The floor track of a welding gantry begins with a section 1100 mm long. One guide rail, 45 wide and 38 high, starts here and runs on in one piece over the next section. This part is the rail's seat on the short section.

- Datum: x from the joint with the next section, z from the top of the bed. The bed is a box tube 180 wide with corners of radius 12, closed by end plates flush with its top.
- The rail's axis lies 78 from the tube's outer side. Its base is at z = 30, level and in line with the next seat.
- M12 screws reach 24 below the rail's base, at x = 27.5 to 657.5 and at x = 692.9 to 1007.9, both in steps of 105.
- The loaded carriage stops before this section. Only bare guide blocks of 2.8 kg slide over it at assembly, 9.5 above the rail's base.
- Welding hall, 30 a year.

Hardly any load comes here, so straightness decides the shape. A rail that crosses a joint in one piece is bent by any step between its seats.

I use S355 flat bar, 70 wide and the full 1100 long, welded to the tube. It is milled, drilled and tapped only after welding, when the heat has done its pulling. The finished seat is 30 high.

Along one side a shoulder stands 3 mm higher, 22.5 from the rail's axis. The rail is pushed against it, so it lies straight without measuring. The guide blocks clear the shoulder by 6.5 mm.

The eleven M12 threads go right through. The screws use 24 mm of them, two diameters. The 70 mm width leaves 12.5 beside the rail for the shoulder and keeps the bar on the flat of the tube, 43 from its outer side.

CAD program (FreeCAD, mm):

```python
"""Far short rail pad."""

import math
import FreeCAD as App
import Part
from FreeCAD import Vector

DATUM_H = 3
X_GUIDE = dict(rail_w=45, pitch=105, screw=12)  # ISO 12090 size 45
MODULE = 3
RACK_TEETH = 104
TOOTH = math.pi * MODULE
RACK_L = RACK_TEETH * TOOTH
SHORT, LONG = 1100, 5 * RACK_L
HALF = LONG / 2
STARTS = [SHORT + k * LONG for k in range(3)]
HALVES = [y + k * HALF for y in STARTS for k in range(2)]
RAIL_PAD = (70, 30)
RAIL_LAP = (HALF - SHORT) / 2  # from the joint with the next section to where the screws' steps start afresh; the rail itself has no joint on this section


def holes(z, spots, d, depth):
    """Holes down from a face; threads are drawn at their major diameter."""
    return [Part.makeCylinder(d / 2, depth, Vector(x, y, z - depth)) for x, y in spots]


def rail_holes(guide, length):
    """No end stands more than half a pitch beyond its last screw."""
    count = math.ceil(length / guide["pitch"])
    return [(length / 2 + guide["pitch"] * (k - (count - 1) / 2), 0) for k in range(count)]


def seat_bar(bar, length, datum, spots, thread):
    """A flat bar that is welded on, then milled level up to a shoulder at datum and tapped for a rail or rack."""
    w, h = bar
    corners = [(-w / 2, 0), (w / 2, 0), (w / 2, h + DATUM_H), (datum, h + DATUM_H), (datum, h), (-w / 2, h)]
    section = Part.makePolygon([Vector(0, y, z) for y, z in corners + corners[:1]])
    seat = Part.Face(section).extrude(Vector(length, 0, 0))
    return seat.cut(holes(h, spots, thread, h))


def x_rail_holes(side, start, end):
    """The screws of the near (-1) or far (1) rail between two places on the track, measured from the first."""
    stations = [SHORT - side * RAIL_LAP + k * HALF + y for k in range(-1, len(HALVES) + 1) for y, _ in rail_holes(X_GUIDE, HALF)]
    return [(abs(y - start), 0) for y in stations if min(start, end) + 15 < y < max(start, end) - 15]


side = 1
start = SHORT
end = 0

result = seat_bar(RAIL_PAD, abs(end - start), X_GUIDE["rail_w"] / 2, x_rail_holes(side, start, end), X_GUIDE["screw"])
Part.show(result)
```
